Design the middle layer of a toy truck's base, with the robot's feet; 60,000 a year. Zero is the ground under the middle axle: x left, y rear, z up, mm. The floor meets it at z 20 (x ±32, y −46 to 86), sharing 3 mm axles at y 48 and 0 (z 21.5), 2 mm pins at y 60 left, 36 right, and 20.1×15.1×25 motors at y 72 left, 24 right. The top shell meets it at z 48, sharing gear pins 2×8, 3×34, 2×12, 2×12 at y −13, 1, 13 and 25, and 7 mm ankle journals at y −33. Leg drums, 30 across, turn there between x 3.5 and 28.5 each side. Folded legs rest at x ±16, y −54, z 36.6, 17 N each. A third motor points forward at x 14, z 39.4, face at y 32.5. A 29×58 board: x −15, y 42. The feet stand on the floor's toe plate at z 16.4, round a caster cup 11 across at x 0, y −70. Five 2.2 mm screws come up through the frame into the shell, at x ±25.5, y −8 and 80, and at x −6, y −9. Two end switches, 5.8 thick, lie at x ±15, y −11.2, z 48. A slide switch in the floor, at x 21, y 13, is held down from above at z 14.3.

The frame closes the wheel drives below and carries the lift gears above, so both its faces are full of half bores. All of them open straight up or down, which lets ABS be moulded with a plain pull and lets the gears be lowered in as a meshed set.

A lid 1.6 mm thick, with its top at z 31.8, divides the two levels. Under the leg drums it drops to z 29, which leaves 4 mm below them. Three cheeks rise beside and between the drums and hold the ankle journals; the middle one is hollow.

Each folded leg lands on a fin 4.2 mm wide with three teeth. Only the first tooth reaches the leg. The second stops about 0.4 mm short of its sloping face, and the third stands behind the end of that face, so one place alone sets the height.

The third motor lies in ribs cut to its can. The feet are hollow, with walls of about 1.5 to 2.6 mm, thickest at the bevels of the toes.

CAD program (CadQuery, mm):

```python
"""Foot frame."""

import math
import cadquery as cq

WALL = 1.6
DRAFT = 0.7
LEAD_IN = 0.3
COVE, ROOT = WALL / 2, 0.6  # inside radii: between walls, and at thin walls and the roots of ribs
RUN = 0.2
SNUG = 0.12  # play of the small pins that carry gears and links, and of the posts that line up a housing
PILOT = 1.75
BOSS = 4.4
WELL = 4.8
ANKLE = (-33, 48)
LIFT = 85  # the legs' swing
WHEEL_R = 20
MIDDLE_Y = 0
REAR_Y = 48
MIDDLE_Z = WHEEL_R + 1.5
AXLE = 3
FLOOR_Z = 8.2
FRAME_Z = 30.2
TOE_Z = 16.4
TUB_X = 32
TUB_FRONT = -46
TUB_REAR = 86
SLOT_X, SLOT_REAR, CHEEK_FRONT = (3.55, 28.45), -16.6, -48.6  # the legs stand between three cheeks
IDLER_SCREW = (-6, -9)  # it holds the deck down where the idler bears up on it
BASE_SCREWS = [*((s * 25.5, y) for s in (1, -1) for y in (-8, 80)), IDLER_SCREW]
BASE_CLEAR = 2.7  # the base screws stand far apart, so their holes are wider
SWITCH_AT = (21, 13)
BOARD_AT, BOARD_SIZE, BOARD_HOLES = (-15.2, 42, 35), (29, 58), ((10.5, -25), (-10.5, 25))
FINE, COARSE = 0.5, 1.0  # modules
PINION = 10
WHEEL = 38
WORM_WHEEL = 24
WORM_D = 5.2
CLUTCH_PINION, IDLER, ANKLE_GEAR = 12, 16, 24
STAGE = FINE * (PINION + WHEEL) / 2
IDLER_Y = ANKLE[0] + COARSE * (ANKLE_GEAR + IDLER) / 2
CLUTCH_Y = IDLER_Y + COARSE * (IDLER + CLUTCH_PINION) / 2
STEP_Y, WORM_Y = CLUTCH_Y + STAGE, CLUTCH_Y + 2 * STAGE
WORM_X, WORM_Z, LIFT_MOTOR_Y = 14, ANKLE[1] - (FINE * WORM_WHEEL + WORM_D) / 2, WORM_Y + 7.5
GEAR_L, GEAR_PIN, IDLER_PIN = 9.1, (2, 12), (2, 8)
DRIVE_MOTOR_X = 17
DRIVE_GEAR_X = 19.6
STEP_X = 2.2
WORM_GEAR_X = 8.1
COLLAR_X = (-16.2, -14.2)
CLUTCH_PIN = (3, 34)
CLUTCH_PIN_X = -3.5
MOTOR_D = 20.1
MOTOR_FLATS = 15.1
MOTOR_L = 25
MOTOR_BOSS = 6.1
JOURNAL = 7
END_SWITCH_AT = (15, -11.2)
END_SWITCH_T = 5.8
LEG_X = 16
PLATE_Y = -46.1  # face of the ankle plates, on which the legs rest in truck form


def spot(axis, level, u, v):
    """The point (u, v) of a sketch that lies across an axis: (y, z) across x, (x, z) across y, (x, y) across z."""
    return cq.Vector(*{"x": (level, u, v), "y": (u, level, v), "z": (u, v, level)}[axis])


def inset(points, by):
    """The outline moved inward. A point is (u, v) or (u, v, corner radius)."""
    corners = [complex(*p[:2]) for p in points]
    sides = list(zip(corners, corners[1:] + corners[:1]))
    hand = math.copysign(1, sum((a.conjugate() * b).imag for a, b in sides))
    ways = [(b - a) / abs(b - a) for a, b in sides]
    moved = []
    for k, point in enumerate(points):
        before, after = ways[k - 1], ways[k]
        a, b = corners[k] + 1j * hand * before * by, corners[k] + 1j * hand * after * by
        bend = (before.conjugate() * after).imag
        meet = a + before * ((b - a).conjugate() * after).imag / bend if abs(bend) > 1e-9 else b
        radius = [max(r - math.copysign(1, bend * hand) * by, 0.15) for r in point[2:] if r]
        moved.append((meet.real, meet.imag, *radius))
    return moved


def outline(axis, level, points):
    """A closed wire of lines and corner arcs."""
    corners, edges, ends = [spot(axis, level, *p[:2]) for p in points], [], []
    for k, point in enumerate(points):
        corner, radius = corners[k], point[2] if len(point) > 2 else 0
        back, on = (corners[k - 1] - corner).normalized(), (corners[(k + 1) % len(points)] - corner).normalized()
        half = back.getAngle(on) / 2
        reach = radius / math.tan(half)
        crown = corner + (back + on).normalized() * (radius / math.sin(half) - radius) if radius else None
        ends.append((corner + back * reach, crown, corner + on * reach))
    for (start, crown, end), following in zip(ends, ends[1:] + ends[:1]):
        if crown is not None:
            edges.append(cq.Edge.makeThreePointArc(start, crown, end))
        if (following[0] - end).Length > 1e-6:
            edges.append(cq.Edge.makeLine(end, following[0]))
    return cq.Wire.assembleEdges(edges)


def stack(axis, *sections):
    """A loft through sections (level, outline)."""
    return cq.Solid.makeLoft([outline(axis, level, points) for level, points in sections], True)


def pad(axis, root, tip, points, draft=DRAFT):
    """An outline drawn at the level root and extruded to the level tip, with draft."""
    if not draft:
        return cq.Solid.extrudeLinear(cq.Face.makeFromWires(outline(axis, root, points)), spot(axis, tip - root, 0, 0))
    return stack(axis, (root, points), (tip, inset(points, abs(tip - root) * math.tan(math.radians(draft)))))


def rect(u0, u1, v0, v1, radius=0):
    return [(u0, v0, radius), (u1, v0, radius), (u1, v1, radius), (u0, v1, radius)]


def brick(x0, x1, y0, y1, z0, z1):
    return cq.Solid.makeBox(abs(x1 - x0), abs(y1 - y0), abs(z1 - z0), cq.Vector(min(x0, x1), min(y0, y1), min(z0, z1)))


def peg(axis, root, tip, u, v, d, draft=0.0):
    """A round boss or hole, d across at the level root; it narrows by its draft."""
    at, way, length = spot(axis, root, u, v), spot(axis, tip - root, 0, 0), abs(tip - root)
    if not draft:
        return cq.Solid.makeCylinder(d / 2, length, at, way)
    return cq.Solid.makeCone(d / 2, d / 2 - length * math.tan(math.radians(draft)), length, at, way)


def pair(*shapes):
    """Features of the left side, and their mirror images on the right."""
    return [*shapes, *(shape.mirror("YZ") for shape in shapes)]


def group(*shapes):
    """Features on one workplane, to be joined or cut together."""
    return cq.Workplane().newObject(list(shapes))


def stand(axis, root, tip, points, draft=DRAFT):
    """A rib or pocket whose outline is given at its tip, and which widens toward its root."""
    return pad(axis, tip, root, points, -draft)


def across(profile, x0=-60, x1=60):
    """A side profile (y, z), straight through from x0 to x1."""
    return pad("x", x0, x1, profile, 0)


def block(plan, low, high, profile):
    """A plan with draft from the level low upward, trimmed to a side profile."""
    return pad("z", low, high, plan).intersect(across(profile))


def post(axis, root, tip, u, v, d=BOSS):
    """A screw boss, d across at its tip."""
    return peg(axis, tip, root, u, v, d, -0.5 if abs(tip - root) > 11 else -1)


def locator_wall(root, tip, d):
    r, way = (d + SNUG) / 2, math.copysign(1, tip - root)
    return [(r, root - way / 10), (r + 1.2, root - way / 10), (r + 1.15, tip), (r + LEAD_IN, tip), (r, tip - way * LEAD_IN)]


def locator(root, tip, x, y, d):
    """A low ring that takes the end of a post, d across, and so lines up the halves of a housing."""
    wall = cq.Face.makeFromWires(outline("y", 0, locator_wall(root, tip, d)))
    return cq.Solid.revolve(wall, 360, cq.Vector(0, 0, 0), cq.Vector(0, 0, 1)).translate(cq.Vector(x, y, 0))


def locating_slot(root, tip, x, y, d):
    """Two low cheeks beside a far post: they keep the halves from turning about the ring, and leave the post free along y."""
    return [pad("y", y - 2, y + 2, [(x + side * r, z) for r, z in locator_wall(root, tip, d)], 0) for side in (1, -1)]


def rounded(pocket, mouth, radius=COVE):
    """A pocket with all its corners rounded but those of its mouth, the face that the selector takes."""
    pocket = pocket.Solids()[0]
    rim, faces = cq.Workplane(obj=pocket).faces(mouth).edges().vals(), pocket.Faces()

    def among(edge, edges):
        return any(edge.isSame(other) for other in edges)

    def sharp(edge):
        a, b = [face.normalAt(edge.positionAt(0.5)) for face in faces if among(edge, face.Edges())]
        return a.getAngle(b) > math.radians(30)

    return pocket.fillet(radius, [edge for edge in pocket.Edges() if not among(edge, rim) and sharp(edge)])


def cove_outline(corner, toward, radius=COVE):
    """The radius in an inside corner (u, v), which opens toward the signs (u, v)."""
    (u, v), (du, dv), reach = corner, toward, radius + 0.02
    steps = [(-0.3, -0.3), (reach, -0.3), (reach, -0.02), (-0.02, -0.02, radius), (-0.02, reach), (-0.3, reach)]
    return [(u + du * a, v + dv * b, *r) for a, b, *r in steps]


def cove(axis, start, end, *corner):
    return pad(axis, start, end, cove_outline(*corner), 0)


def rooted(rib, level, radius=ROOT):
    """An upright rib or post, with a radius all round where it leaves its wall at z = level."""
    box, way, brim = rib.BoundingBox(), math.copysign(1, rib.Center().z - level), radius + 0.05
    foot = brick(box.xmin - brim, box.xmax + brim, box.ymin - brim, box.ymax + brim, level, level - way / 5)
    whole = rib.fuse(foot).Solids()[0]
    ground = next(face for face in whole.Faces() if abs(face.Center().z - level) < 0.01)
    return whole.fillet(radius, ground.innerWires()[0].Edges())


def both_drives(*shapes):
    """Features of the left wheel drive, and the same turned about the middle of the rear axle for the right one."""
    return [*shapes, *(shape.rotate(cq.Vector(0, REAR_Y, 0), cq.Vector(0, REAR_Y, 1), 180) for shape in shapes)]


def drive_walls(root):
    """The walls that carry motors, gear pins and axles; floor and frame each have half, and meet at axle height."""
    motor_y, back = REAR_Y + 2 * STAGE, DRIVE_MOTOR_X - MOTOR_L
    flat = WHEEL_R + math.copysign(MOTOR_FLATS / 2 + 0.03, root - WHEEL_R)
    wall = lambda *plan: rooted(stand("z", root, WHEEL_R, rect(*plan)), root)
    return [
        # The step gear's hub bears on a land, so that its web runs clear of the wall
        *both_drives(wall(DRIVE_MOTOR_X + 0.15, DRIVE_GEAR_X - 0.7, REAR_Y - 4, motor_y + 5.5),
                     stand("z", root, WHEEL_R, rect(DRIVE_GEAR_X - 1.5, DRIVE_GEAR_X - 0.3, REAR_Y + STAGE - 2.2, REAR_Y + STAGE + 2.2)),
                     stand("z", root, WHEEL_R, rect(DRIVE_GEAR_X + GEAR_L + 0.3, TUB_X - 1, REAR_Y + STAGE - 2, REAR_Y + STAGE + 3)),
                     wall(back - 1.6, back - 0.15, motor_y - 5, motor_y + 5),
                     *(stand("z", root, flat, rect(x, x + 1.4, motor_y - 6, motor_y + 6)) for x in (0, 11))),
        *pair(wall(DRIVE_MOTOR_X + 0.15, DRIVE_GEAR_X - 0.3, MIDDLE_Y - 4.8, MIDDLE_Y + 4.8)),
    ]


def axle_tongue(x0, x1, gap=0.0):
    """The floor rises into the frame to carry a middle axle; with a gap, the frame's notch."""
    return across([(MIDDLE_Y + way * (half + gap), z) for way in (1, -1) for half, z in ((3.1, WHEEL_R), (2.8, MIDDLE_Z))[::way]], x0, x1)


def drive_seats():
    middle = DRIVE_GEAR_X + GEAR_L / 2
    return [
        *pair(*(peg("x", DRIVE_MOTOR_X - 1, TUB_X + 1, *at, AXLE + RUN) for at in ((REAR_Y, WHEEL_R), (MIDDLE_Y, MIDDLE_Z)))),
        *both_drives(peg("x", middle - GEAR_PIN[1] / 2 - 0.1, middle + GEAR_PIN[1] / 2 + 0.1, REAR_Y + STAGE, WHEEL_R, GEAR_PIN[0] + 0.02),
                     peg("x", DRIVE_MOTOR_X - MOTOR_L - 3, DRIVE_GEAR_X, REAR_Y + 2 * STAGE, WHEEL_R, MOTOR_BOSS + 0.06)),
    ]


def lift_bearings():
    """For each shaft of the lift train: y, its pin's size and middle, and the inner faces of its two posts."""
    return [(IDLER_Y, IDLER_PIN, 0, -1.95, 1.95), (CLUTCH_Y, CLUTCH_PIN, CLUTCH_PIN_X, COLLAR_X[0] - 1, 11.8),
            *((y, GEAR_PIN, x + GEAR_L / 2, x - 0.3, x + GEAR_L + 0.3) for y, x in ((STEP_Y, STEP_X), (WORM_Y, WORM_GEAR_X)))]


def lift_posts(root):
    """Frame and shell each have half of these, and meet at ankle height."""
    return [rooted(stand("z", root, ANKLE[1], rect(*ends, y - 2.8, y + 2.8), 0.5), root)
            for y, (_, length), middle, left, right in lift_bearings()
            for ends in ((middle - length / 2 - 1.1, left), (right, middle + length / 2 + 1.1))]


def lift_seats():
    x, y = END_SWITCH_AT
    return [
        *(peg("x", middle - length / 2 - 0.1, middle + length / 2 + 0.1, at, ANKLE[1], d + (RUN if at == CLUTCH_Y else 0.02))
          for at, (d, length), middle, _, _ in lift_bearings()),
        peg("x", -SLOT_X[1] - 2.2, SLOT_X[1] + 2.2, *ANKLE, JOURNAL + RUN),
        *pair(brick(x - 6.55, x + 6.55, SLOT_REAR - 1, y + 1.6, ANKLE[1] - END_SWITCH_T / 2, ANKLE[1] + END_SWITCH_T / 2 + 0.05)),
    ]


def plate_level(y):
    """How high the face of an ankle plate lies over y in truck form."""
    return ANKLE[1] + (PLATE_Y - ANKLE[0]) / math.sin(math.radians(LIFT)) - (y - ANKLE[0]) / math.tan(math.radians(LIFT))


def feet(wall):
    """The two feet and the step between them; with a wall, the room under them."""
    low, rear = TOE_Z - bool(wall), TUB_FRONT + 1 + wall
    sole = lambda points: inset(points, wall * 1.3)
    toe = lambda left, right, front, back, bevel: sole([(left + 2, front), (right - bevel, front), (right, front + bevel), (right, back),
                                                        (left, back), (left, front + 2)])
    cap = stack("z", (low, toe(8.6, 27.3, -81.7, -64, 2.9)), (19.4 - wall / 2, toe(8.9, 26.8, -80.4, -64.5, 2.6)),
                (23.5 - wall, toe(11, 23.4, -76.8, -68, 2)))
    instep = stack("z", (low, sole(rect(6.2, 27.5, -72, rear + 2 * wall))), (30, sole(rect(6.6, 25.4, -71, rear + 2 * wall)))).intersect(
        across([(-73, low), (-72, 20.4 - wall), (-52, 29 - wall), (rear, 29 - wall), (rear, low)]))
    bend = wall / 2
    steps = across([(-63.4 + wall, low), (-63 + wall, 19.6 - wall, bend), (-60.4 + wall, 20 - wall), (-60 + wall, 23 - wall, bend),
                    (-57.4 + wall, 23.4 - wall), (-57 + wall, 27.6 - wall, bend), (-53, 29 - wall), (rear, 29 - wall), (rear, low)], -9, 9)
    return [*pair(cap, rounded(instep, "<Z") if wall else instep), steps]


top, low, (inner, outer) = FRAME_Z + WALL, 29, SLOT_X
plan, (switch_x, switch_y) = rect(-TUB_X, TUB_X, TUB_FRONT, TUB_REAR, 3), END_SWITCH_AT
board_posts = [(BOARD_AT[0] + x, BOARD_AT[1] + y) for x, y in BOARD_HOLES]

# Feet, and the black fronts of the outer cheeks
frame = (
    cq.Workplane()
    .union(group(*feet(0), *pair(stand("z", TOE_Z, ANKLE[1], rect(outer + 0.3, TUB_X - 0.3, CHEEK_FRONT + 0.2, TUB_FRONT + 1), 0.5))))
    .cut(group(brick(-40, 40, TUB_FRONT - 0.2, 0, 0, WHEEL_R)))
)
# Lid of the wheel drives, lower under the legs
frame = (
    frame
    .union(group(block(plan, WHEEL_R, 40, [(-50, WHEEL_R), (-50, low), (SLOT_REAR, low), (SLOT_REAR, top), (90, top), (90, WHEEL_R)])))
    .cut(group(*feet(WALL)))
    .cut(group(rounded(pad("z", WHEEL_R, low - WALL, inset(plan, WALL)), "<Z"),
               rounded(block(inset(plan, WALL), WHEEL_R, 40, rect(SLOT_REAR + WALL, 90, WHEEL_R, FRAME_Z)), "<Z")))
)
# Lower halves of the cheeks and of the wall behind the legs
frame = frame.union(group(
    *pair(stand("z", low - 0.5, ANKLE[1], rect(outer + 0.2, outer + WALL, TUB_FRONT + 0.5, SLOT_REAR + 1), 0.5)),
    stand("z", low - 0.5, ANKLE[1], rect(-outer - WALL, outer + WALL, SLOT_REAR + 0.2, SLOT_REAR + WALL), 0.5),
    stand("z", low - 0.5, ANKLE[1], rect(0.15 - inner, inner - 0.15, CHEEK_FRONT + 0.2, SLOT_REAR + 1), 0.5)))
frame = frame.union(group(
    *pair(cove("y", TUB_FRONT + 0.2, SLOT_REAR + 0.1, (inner + 0.02, low), (1, 1)),
          cove("y", TUB_FRONT + 0.2, SLOT_REAR + 0.1, (outer + 0.04, low), (-1, 1)),
          cove("x", inner - 0.5, outer + 0.5, (SLOT_REAR, low), (-1, 1)),
          *(stack("z", *((z, cove_outline((x - way * lean, SLOT_REAR + lean), (way, -1)))
                         for z, lean in ((low, 0), (ANKLE[1], 0.17))))
            for x, way in ((inner + 0.02, 1), (outer + 0.04, -1))))))
# Room for the ankle gear
frame = frame.cut(group(
    stand("z", ANKLE[1], top, rect(-1.85, 1.85, CHEEK_FRONT + 1.5, IDLER_Y, ROOT), 0.5),
    rounded(brick(-1.85, 1.85, CHEEK_FRONT + 1.5, SLOT_REAR - 0.3, low, top), ">Z", ROOT)))
# Wedge before the middle cheek
frame = frame.union(group(
    across([(-52.5, low - 0.5), (-51.5, low + 0.5), (CHEEK_FRONT + 1, 32.5), (CHEEK_FRONT + 1, low - 0.5)], -3.2, 3.2)))
for x0, x1 in ((8, 12), (20, 24)):  # armour beside the fin
    frame = frame.union(group(
        *pair(block(rect(x0, x1, -62, -47), 24.5, 34,
                    [(-61, 24.5), (-58.5, 29.6), (-54.6, 30), (-54.2, 29), (-53, 29), (-52.6, 32), (-50, 32), (-49, 28.5),
                     (-53, 27.8)]))))
rack = [p for y, clear in ((-53.6, 0.03), (-49.8, 0.4), (-46, 0.6))
        for p in ((y - 0.9, 33.4), *((y + dy, plate_level(y + dy) - clear) for dy in (-0.5, 1.3)), (y + 1.7, 33.4))]
# Fin and toothed strip; the leg lands on its first tooth
frame = frame.union(group(
    *pair(block(rect(LEG_X - 2.1, LEG_X + 2.1, -62, -40), 25, 37,
                [(-60, 25), (-59, 35.5), (-56.4, 35.8), (-56, 33.4), *rack, (-41.5, 33), (-41, 28.5), (-52, 28.3)]))))
# Gear walls, posts of the lift train, and a finger on the power switch
frame = frame.union(group(
    *drive_walls(FRAME_Z), *lift_posts(top),
    rooted(stand("z", FRAME_Z, FLOOR_Z + WALL + 4.55,
                 rect(SWITCH_AT[0] - 3, SWITCH_AT[0] + 3, SWITCH_AT[1] + 1.2, SWITCH_AT[1] + 2.4)), FRAME_Z)))
# Lift motor's cradle
frame = frame.union(group(
    *(rooted(stand("z", top, WORM_Z, rect(WORM_X - 12, WORM_X + 12, y, y + 1.4)), top)
      for y in (LIFT_MOTOR_Y + 3, LIFT_MOTOR_Y + 16)),
    *(rooted(stand("z", top, WORM_Z, rect(WORM_X - 4.8, WORM_X + 4.8, y, y + 1.3)), top)
      for y in (LIFT_MOTOR_Y - 1.45, LIFT_MOTOR_Y + MOTOR_L + 0.15))))
frame = frame.cut(group(
    peg("y", LIFT_MOTOR_Y, LIFT_MOTOR_Y + MOTOR_L, WORM_X, WORM_Z, MOTOR_D + 0.06).intersect(
        brick(0, 30, 0, 70, WORM_Z - MOTOR_FLATS / 2, 60)),
    peg("y", LIFT_MOTOR_Y - 2, LIFT_MOTOR_Y + MOTOR_L + 2, WORM_X, WORM_Z, MOTOR_BOSS + 0.06)))
frame = frame.cut(group(*pair(axle_tongue(DRIVE_MOTOR_X - 0.5, TUB_X + 0.5, SNUG / 2))))
frame = frame.cut(group(*drive_seats(), *lift_seats()))
frame = frame.cut(group(post("z", ANKLE[1], top, *IDLER_SCREW, BOSS + 4 * RUN)))  # room for the shell's post beside the idler
# A ring at the front and a slot at the rear take the floor's left wells below, and the shell's left posts above
for root, tip, d in ((FRAME_Z, FRAME_Z - 1.8, WELL + 2.4), (top, top + 1.8, BOSS)):
    frame = frame.union(group(locator(root, tip, *BASE_SCREWS[0], d), *locating_slot(root, tip, *BASE_SCREWS[1], d)))
# Pegs for the end switches
frame = frame.union(group(
    *pair(*(shape for dx in (-3.25, 3.25)
            for shape in (rooted(post("z", top, ANKLE[1] - END_SWITCH_T / 2, switch_x + dx, switch_y, 3.4), top),
                          peg("z", 44, 49, switch_x + dx, switch_y, 1.94))))))
# Screw posts and rests for the board
frame = frame.union(group(
    *(post("z", top, BOARD_AT[2], *at) for at in board_posts),
    *(post("z", top, BOARD_AT[2], BOARD_AT[0] + side * (BOARD_SIZE[0] / 2 - 1.4), BOARD_AT[1] + side * (BOARD_SIZE[1] / 2 - 1.2),
           2.4) for side in (1, -1))))
frame = frame.cut(group(
    *(peg("z", FRAME_Z - 1, 40, *at, PILOT) for at in board_posts),
    *(peg("z", FRAME_Z - 1, top, *at, BASE_CLEAR) for at in BASE_SCREWS)))
# Ways for the leads and their plugs, and a window under the board
frame = frame.cut(group(
    *(pad("z", FRAME_Z, top, way, 0) for way in (rect(-24, -7, 6, 14, 1), rect(-22, -11, 68, 76, 1), rect(-15, -1, 34, 62, 2))),
    brick(-21.5, -19, SLOT_REAR - 1, SLOT_REAR + 3, 40.5, 49)))

result = frame
```
